On top of a post on a field machine, this piece closes the tube against rain and carries the upright that a tilting solar roof turns on. The post is 50 mm square steel tube with a 2 mm wall, cut off at 6° to suit the roof's slope; the upright is a 6 mm steel plate, 40 mm wide across the machine, welded on about 6 mm behind the post's middle, with its pivot 115 mm above. Expect half of a 10 kg roof and 100 N of wind in any horizontal direction at the pivot, and plan for five a year.

The post is already cut to the roof's slope, so a flat plate will do. I make it from 5 mm S235, laser-cut, and weld it to both neighbours.

It is 48 mm square with 5 mm corners. That leaves a 1 mm step inside the tube's outer faces for the weld, while the plate still rests on the 2 mm wall all round.

Wind across the machine acts along the upright's width, whose ends come within 3 mm of the tube's inner faces, so the load goes almost straight into the walls. Wind from front or rear is the harder case: 100 N at 115 mm gives 11.5 Nm. A strip 48 mm wide and 5 mm thick has a modulus of 200 mm³, so even if one side took all of it the stress would be 58 MPa. There are no holes, because the cap has to keep water out.

The part in build123d (millimetres):

```python
"""Mast cap."""

from math import cos, radians, tan
from build123d import *

CHEEK_T = 5
PLATE_T = 6
BASE_Z = 196
HALF_WIDTH, FRONT_X, STEP_X, REAR_X = 280, -722, -338, 294
TRACK_CROSS = (40, 1.5, 660)
LOWER_RAIL = (40, 1.5, STEP_X + 40 - FRONT_X)
STEP_POST = (40, 1.5, 40)
UPPER_RAIL = (50, 1.5, REAR_X - STEP_X)
REAR_CROSS = (50, 2.5, 2 * (HALF_WIDTH - UPPER_RAIL[0]))
CROSS_TOP = BASE_Z + PLATE_T + TRACK_CROSS[0]
LOWER_TOP = CROSS_TOP + LOWER_RAIL[0]
DECK_Z = LOWER_TOP + STEP_POST[2] + UPPER_RAIL[0]
ROOF_X = -270
ROOF_Z = 737
ROOF_PITCH = 6
TILT_DROP = 115
MAST_X = REAR_X - REAR_CROSS[0] / 2
MAST_TOP = ROOF_Z + (MAST_X - ROOF_X) * tan(radians(ROOF_PITCH)) - (TILT_DROP + CHEEK_T) / cos(radians(ROOF_PITCH))
MAST = (50, 2, MAST_TOP - DECK_Z, 0, ROOF_PITCH)

with BuildPart() as cap:
    with BuildSketch():
        RectangleRounded(MAST[0] - 2, MAST[0] - 2, 5)
    extrude(amount=CHEEK_T)

result = cap.part
```
